This is the central gear of a 9.86:1 planetary stage, which also ties two hubs together in line. It carries up to 149 N mm at up to 850 rpm, in grease.

The three planets have 27 teeth, module 0.3, no profile shift, tips 8.7 mm, on a 5.25 mm orbit inside a fixed 62-tooth ring. Take their lower face as zero; they reach to 2.3 mm.
- Lower hub: −7.4 to −0.2 mm, as slim as 4 mm outside.
- Upper hub: 2.7 to 6.1 mm, as slim as 5 mm outside.
- A floor lies at −7.5 mm.

Both hubs must turn with the gear without slip and keep their distance from each other. You may choose the form of their bores. 500 a year.

The ratio 1 + 62 / z = 9.86 leaves seven teeth. Seven standard teeth would mesh at 5.1 mm, so a profile shift of +0.5 moves the mesh out to 5.25 and thickens their roots as well.

A gear this small has no room for a key, so the teeth themselves are the spline. The blank is a plain rod 13.5 mm long, hobbed from end to end in 42CrMo4 and hardened. Both ends are then ground from the 2.9 mm tip diameter to 2.6, which leaves two steps 2.9 mm apart. Each hub, broached to match, is pressed on up to its step, and that fixes the distance between them.

At the 1.65 mm root the full torque twists it with 16 × 149 / (π × 1.65³) = 169 MPa, easy for this steel.

The model, in FreeCAD:

```python
"""Sun gear. The planets' lower face lies at z = 2.4."""

import math
import FreeCAD as App
import Part
from FreeCAD import Vector

# gear
MODULE = 0.3
TEETH = 7
SHIFT = 0.5
TIP = 2.9
BACKLASH = 0.03
PITCH_RADIUS = MODULE * TEETH / 2
ROOT_RADIUS = PITCH_RADIUS + MODULE * (SHIFT - 1.25)

SECOND_W = 20
HUB_PLATE_W = 8.5
SPLINE_D = 2.6
CHAMFER = 0.2


def polar(radius, angle):
    return Vector(radius * math.cos(math.radians(angle)), radius * math.sin(math.radians(angle)), 0)


def spline(points):
    curve = Part.BSplineCurve()
    curve.interpolate(points)
    return curve.toShape()


def half_section():
    """The section of the rod on one side of its axis."""
    r, tip = SPLINE_D / 2, TIP / 2
    # (radius, z); apart from its hubs, so that the hob runs through
    outside = [
        (r - CHAMFER, -5),
        (r, -5 + CHAMFER),
        (r, 2.2),
        (tip, 2.2),
        (tip, 5.1),
        (r, 5.1),
        (r, HUB_PLATE_W - CHAMFER),
        (r - CHAMFER, HUB_PLATE_W),
    ]
    points = [(0, -5)] + outside + [(0, HUB_PLATE_W), (0, -5)]
    # on -X, so that the seam falls in a gap between teeth
    return Part.Face(Part.makePolygon([Vector(-x, 0, z) for x, z in points]))


def flank_angle(radius):
    """Half of the angle that a tooth takes at that radius; involute, 20 degrees."""
    pressure = math.radians(20)
    at = math.acos(min(1, PITCH_RADIUS * math.cos(pressure) / radius))
    thick = MODULE * (math.pi / 2 + 2 * SHIFT * math.tan(pressure)) - BACKLASH
    return math.degrees(thick / 2 / PITCH_RADIUS + math.tan(pressure) - pressure - math.tan(at) + at)


def teeth(tip):
    """The section of a gear, with a tooth on +X."""
    step = 360 / TEETH
    radii = [ROOT_RADIUS + (tip / 2 - ROOT_RADIUS) * k / 4 for k in range(5)]
    edges = []
    for middle in (k * step for k in range(TEETH)):
        rise, fall = [[polar(r, middle + side * flank_angle(r)) for r in radii] for side in (-1, 1)]
        following = polar(ROOT_RADIUS, middle + step - flank_angle(ROOT_RADIUS))
        edges += [
            spline(rise),
            Part.Arc(rise[-1], polar(tip / 2, middle), fall[-1]).toShape(),
            spline(fall),
            Part.LineSegment(fall[0], following).toShape(),
        ]
    return Part.Face(Part.Wire(edges))


rod = half_section().revolve(Vector(0, 0, 0), Vector(0, 0, 1), 360)
section = teeth(TIP + 0.02)
toothed = section.extrude(Vector(0, 0, SECOND_W)).fuse(section.extrude(Vector(0, 0, -SECOND_W)))

result = rod.common(toothed.removeSplitter()).removeSplitter()
Part.show(result)
```
